On the shaft of a small brushed motor, this pinion drives a toy quadcopter's rotor gear at 46,000 rpm. It carries 0.94 mN m at peaks and 2.5 when the rotor is blocked. With the motor's front face as datum, the shaft is 1 mm across and 3.5 long, with a straight knurl of 1.1 mm over its crests from 1.4 to 3.2. The acetal gear has 21 teeth of module 0.4, 20 degrees, shifted by -0.35 module, 8.92 mm over the tips. It lies 5.8 mm away, give or take 0.1, with its teeth from 1.7 to 3.1. The motor is fitted with the pinion already on, through a 4.7 mm hole. Four per craft make 800,000 a year.

Centres of 5.8 mm and a 21-tooth gear leave 8 teeth. So few would be weak at the root, so the profile is shifted outward by 0.35 module, the counterpart of the gear's shift. The tips then measure 4.16 mm and pass the 4.7 mm hole.

Nylon 6 suits an acetal partner, and moulding suits the number. The body is 2.3 mm long, wider than the gear's 1.4 mm teeth on both sides, so small errors in height don't cost contact. Its plain 1 mm bore presses over the 1.1 mm knurl, with 0.7 mm of nylon between the bore and the tooth roots.

When the rotor is blocked, 1.2 N acts on a tooth's tip, 0.88 mm above a root 0.55 mm thick. Over the 1.4 mm in contact that makes 15 MPa. A ring gate round the bore fills the teeth evenly.

The model, in FreeCAD:

```python
"""Pinion. z = 0 is its end toward the motor, 1.2 mm out from the motor's front face."""

import math
import FreeCAD as App
import Part
from FreeCAD import Vector

MODULE, PRESSURE_ANGLE = 0.4, 20
PINION_TEETH = 8
PINION_TOOTH = (0.35, 0.85, 1.35, 0.08)
MOTOR_SHAFT_D = 1
PINION_FACE = 2.3


def involute_teeth(count, shift, addendum, dedendum, thinning):
    """A spur gear's outline with one tooth on +x."""
    pitch, angle = MODULE * count / 2, math.radians(PRESSURE_ANGLE)
    base, tip, root = pitch * math.cos(angle), pitch + MODULE * (addendum + shift), pitch - MODULE * (dedendum - shift)

    def flank(r, side, tooth):
        roll = math.acos(min(base / r, 1))
        half = (math.pi / 2 + 2 * shift * math.tan(angle) - thinning) / count + math.tan(angle) - angle - math.tan(roll) + roll
        turn = 2 * math.pi * tooth / count + side * half
        return Vector(r * math.cos(turn), r * math.sin(turn), 0)

    def spline(points):
        curve = Part.BSplineCurve()
        curve.interpolate(points)
        return curve.toShape()

    radii = [root + (tip - root) * k / 4 for k in range(5)]
    edges = []
    for tooth in range(count):
        edges.append(spline([flank(r, -1, tooth) for r in radii]))
        edges.append(Part.Arc(flank(tip, -1, tooth), flank(tip, 0, tooth), flank(tip, 1, tooth)).toShape())
        edges.append(spline([flank(r, 1, tooth) for r in radii[::-1]]))
        edges.append(Part.Arc(flank(root, 1, tooth), flank(root, 0, tooth + 0.5), flank(root, -1, tooth + 1)).toShape())
    return Part.Face(Part.Wire(edges))


def make_pinion():
    pinion = involute_teeth(PINION_TEETH, *PINION_TOOTH).extrude(Vector(0, 0, PINION_FACE))
    bore = Part.makeCylinder(MOTOR_SHAFT_D / 2, PINION_FACE + 2, Vector(0, 0, -1))
    return pinion.cut(bore)


result = make_pinion()
Part.show(result)
```
